Four posts hang a battery tray under a drone's body; please design the post. The body's underside and the tray's top face are 120 mm apart, and the posts stand on a rectangle of 142 × 80 mm. At each end an M3 × 8 screw comes through a 2 mm plate, so 6 mm of it reaches the post. Battery and payload together weigh 35 N. Expect three times that downward in a hard landing, and once that sideways when the drone brakes or tips. The posts are in plain view and get wet. Mass matters on every piece. At 300 drones a year we need 1,200.

Sideways load decides the diameter. Each post takes 35 / 4 = 8.75 N and bends in an S between the plates, which gives 8.75 × 60 = 525 N mm at its ends. A 5 mm bar with an M3 thread in it still has 10.7 mm³ there, so the stress is about 49 MPa, easy for 6061-T6. The landing pull of 26 N a post is small beside that.

Five millimetres also leaves 1 mm of wall around the thread; a thinner bar would leave little for it. Drawn bar already has the right diameter, so the lathe only cuts the 120 mm length, chamfers the ends by 0.3 mm and taps both. The threads are 7 mm deep, so the screws clamp the plates before they run out of thread. Red anodising protects the post and gives it its colour.

The model, in CadQuery:

```python
"""Tray post."""

from math import radians, tan
import cadquery as cq

PITCH = {2: 0.4, 2.5: 0.45, 3: 0.5, 5: 0.8}
TAP_DRILL = {2: 1.6, 2.5: 2.05, 3: 2.5, 5: 4.2}
DRILL_POINT = 118
RUN_OUT = 2  # pitches of plain hole under a blind thread
LEAD_IN = 0.3
POST_D = 5
POST_THREAD = 7
TRAY_DROP = 120


def revolved(corners):
    """A solid about z from corners (radius, z)."""
    return cq.Workplane("XZ").polyline(corners).close().revolve(360, (0, 0, 0), (0, 1, 0))


def drill_depth(size, thread):
    return thread + RUN_OUT * PITCH[size]


def tapped(size, thread):
    """A blind tapped hole, going down from z = 0."""
    core, depth = TAP_DRILL[size] / 2, drill_depth(size, thread)
    point = core / tan(radians(DRILL_POINT / 2))
    return revolved([(0, 0), (size / 2, 0), (size / 2, -thread), (core, -thread), (core, -depth), (0, -depth - point)])


length = TRAY_DROP

result = (
    cq.Workplane("XY")
    .circle(POST_D / 2)
    .extrude(length)
    .edges("%CIRCLE")
    .chamfer(LEAD_IN)
    .cut(tapped(3, POST_THREAD).translate((0, 0, length)))
    .cut(tapped(3, POST_THREAD).rotate((0, 0, 0), (1, 0, 0), 180))
)
```
